The pinion turns a small vehicle's steering. It sits on a gearmotor's upright shaft and drives a ring gear through ±90°, in both directions, many times an hour.

- Ring gear: 100 teeth, module 2.5, 20° pressure angle, 20 mm wide. Centres are 150 mm apart.
- Shaft: 14 mm, with a 5 × 5 × 16 mm parallel key standing 2 mm proud. The seat is 21.5 mm long, from a shoulder to the shaft's end, where an M5 screw and a 25 mm washer must clamp the pinion.
- The ring gear's face lies from 1 to 21 mm above that shoulder.
- Peak torque on the pinion is 30 N m.
- The gears are greased and must not bind.
- One to a vehicle, 120 a year.

The centres fix the tooth count: 2 × 150/2.5 − 100 = 20 teeth, 50 mm on the pitch circle and 55 mm over the tips.

At 30 N m the teeth carry 30/0.025 = 1,200 N. Over the gear's 20 mm, with a form factor of 0.32, that bends them with 1,200/(20 × 2.5 × 0.32) = 75 MPa. Heat-treated 42CrMo4 bears this easily and resists wear, with no hardening after cutting. The blank is turned and reamed, then hobbed, and its keyway broached.

The pinion is 22 mm long. It overlaps the gear by 1 mm at each end, so a small error in height costs no tooth width. It also stands 0.5 mm beyond the shaft, so the washer clamps the pinion and not the shaft's end.

The keyway is 2.3 mm deep, clear of the key's top. The teeth are 0.15 mm thinner than nominal, for backlash.

The part in CadQuery (millimetres):

```python
"""Steering pinion."""

import cadquery as cq
from math import acos, cos, degrees, pi, radians, sin, tan

SHAFT_D = 14
KEY_WIDTH = 5
KEY_RISE = 2.3


def polar(radius, angle):
    return radius * cos(radians(angle)), radius * sin(radians(angle))


MODULE = 2.5
PINION_TEETH = 20
BACKLASH = 0.15
PINION_TIP = MODULE * (PINION_TEETH + 2)
GEAR_T = 20
PINION_T = GEAR_T + 2


def teeth(count):
    """The outline of an involute spur gear, 20 degrees, with a tooth on +x."""
    pitch, pressure = MODULE * count / 2, radians(20)
    base, root, tip = pitch * cos(pressure), pitch - 1.25 * MODULE, pitch + MODULE + 0.2

    def half(r):
        roll = acos(min(base / r, 1))
        return degrees((pi * MODULE / 2 - BACKLASH) / (2 * pitch) + tan(pressure) - pressure - tan(roll) + roll)

    foot, step = max(base, root), 360 / count
    middle = (foot + tip) / 2
    outline = cq.Workplane("XY").moveTo(*polar(root, -half(foot)))
    for a in (k * step for k in range(count)):
        if foot > root:
            outline = outline.lineTo(*polar(foot, a - half(foot)))
        outline = (
            outline.threePointArc(polar(middle, a - half(middle)), polar(tip, a - half(tip)))
            .lineTo(*polar(tip, a + half(tip)))
            .threePointArc(polar(middle, a + half(middle)), polar(foot, a + half(foot)))
        )
        if foot > root:
            outline = outline.lineTo(*polar(root, a + half(foot)))
        if a < (count - 1) * step:
            outline = outline.lineTo(*polar(root, a + step - half(foot)))
    return outline.close()


blank = (
    cq.Workplane("XY")
    .circle(PINION_TIP / 2)
    .circle(SHAFT_D / 2)
    .extrude(PINION_T)
    .edges("%CIRCLE")
    .edges(cq.selectors.RadiusNthSelector(0))
    .chamfer(0.5)
)

# the keyway is toward +x
keyway = cq.Workplane("XY").box(
    SHAFT_D / 2 + KEY_RISE, KEY_WIDTH, PINION_T, centered=(False, True, False)
)

pinion = blank.intersect(teeth(PINION_TEETH).extrude(PINION_T + 1, both=True)).cut(keyway)

result = pinion
```
